- Holds liquid butane in a lighter's handle: at least 6.2 ml inside, less what hangs in it. The user must see the level.
- Datum: valve axis is z, zero at the handle's base; x toward the thumb.
- Room in the handle: about x -22 to 7 at z 12, widening to -22.8 to 8.7 at z 55; 16.4 mm thick.
- A separate head closes the top at z 54.2. Its outline is an oval 28.8 x 14.8 mm with round ends centred on x 0 and -14, and it never comes off again. From it a ø9.4 well hangs on the axis to z 33.4, and a ø2.5 feed tube to z 14.5.
- Refill valve from below at x -7: thread M5 x 0.5 from z 3.3 to 9.2, then a 2.5 x 0.8 O-ring at z 12.2.
- Pressure: 12 bar without bursting; 1.5 m drop.
- 2,000,000 a year.

Visible fuel leads to a clear moulding, and a head that never comes off can be welded; I choose SAN, which welds well and resists butane. The oval follows the head's outline with 1.6 mm walls and 0.8° of draft toward the base.

Pressure bends the flat sides. Over the full 14 mm, 1.2 N/mm² gives at least 46 MPa. A 1 mm web across the middle ties them and carries about 1.2 x (24.6 - 11.6)/1 = 16 MPa. Its roots have R3, since sharp corners would start cracks. The web stops at z 50, and the refill bore cuts through its foot, so both chambers fill and share one level. About 7.8 ml remains round the well.

The refill valve screws into a boss that tapers from ø8.2 to ø7.9 at its foot, which leaves at least 1.45 mm round the M5 thread. A thread puts less lasting stress in SAN than a press fit. Behind it the bore narrows to ø3.8, which squeezes the 0.8 mm O-ring to 0.65 mm.

The model, in CadQuery:

```python
"""Tank."""

import cadquery as cq

RIB = 1
TANK_Z = (11.5, 54.2)
TANK_SPAN = 14
TANK_R = 7.4
TANK_WALL = 1.6
TANK_DRAFT = 0.8
WEB_TOP = 50
WEB_R = 3
REFILL_X = -TANK_SPAN / 2
REFILL_D = 5
REFILL_BOSS = 8.2
REFILL_THREAD = (3.3, 9.2)
REFILL_TAP = 9.8
REFILL_STEP = 10.6
REFILL_BORE = 3.8
PITCH = 0.5


def turned(points):
    """A solid of revolution about the refill's axis, from its (radius, z) corners."""
    return (
        cq.Workplane("XZ", origin=(REFILL_X, 0, 0))
        .polyline(points)
        .close()
        .revolve(360, (0, 0, 0), (0, 1, 0))
    )


def tank_body(inset=0, foot=TANK_Z[0], top=TANK_Z[1]):
    """The tank's drafted oval, inset from its outside."""
    r = TANK_R - inset
    return (
        cq.Workplane("XY", origin=(-TANK_SPAN / 2, 0, top))
        .slot2D(TANK_SPAN + 2 * r, 2 * r)
        .extrude(-(top - foot), taper=TANK_DRAFT)
    )


def refill_bore():
    """The seal's bore lies behind the thread and is narrower. Its tip notches the tank's web, so that both chambers fill."""
    foot, floor, core, r = REFILL_THREAD[0], TANK_Z[0] + TANK_WALL, (REFILL_D - PITCH) / 2, REFILL_BORE / 2
    return turned([
        (0, foot),
        (REFILL_D / 2, foot),
        (REFILL_D / 2, REFILL_TAP),
        (core, REFILL_TAP),
        (core, REFILL_STEP),
        (core - 0.1, REFILL_STEP),
        (r, REFILL_STEP + 0.7),
        (r, floor),
        (r - 0.1, floor + 3),
        (0, floor + 3),
    ])


def tank_room():
    """Two chambers, well rounded into the web that ties the flat sides against the pressure."""
    r, web, end = TANK_R - TANK_WALL, RIB / 2, TANK_SPAN / 2
    chamber = (
        cq.Workplane("XY", origin=(REFILL_X, 0, TANK_Z[1]))
        .moveTo(web + WEB_R, -r)
        .lineTo(end, -r)
        .threePointArc((end + r, 0), (end, r))
        .lineTo(web + WEB_R, r)
        .tangentArcPoint((web, r - WEB_R), relative=False)
        .lineTo(web, WEB_R - r)
        .tangentArcPoint((web + WEB_R, -r), relative=False)
        .close()
        .extrude(-(TANK_Z[1] - TANK_Z[0] - TANK_WALL), taper=TANK_DRAFT)
        .faces("<Z")
        .edges()
        .fillet(1.5)
    )
    return (
        chamber
        .union(chamber.mirror("YZ", (REFILL_X, 0, 0)))
        .union(tank_body(TANK_WALL, WEB_TOP))
    )


foot, r = REFILL_THREAD[0], REFILL_BOSS / 2
result = (
    tank_body()
    .faces("<Z")
    .edges()
    .fillet(2)
    .union(turned([(0, foot), (r - 0.15, foot), (r, TANK_Z[0]), (0, TANK_Z[0])]))
    .cut(tank_room())
    .cut(refill_bore())
)
```
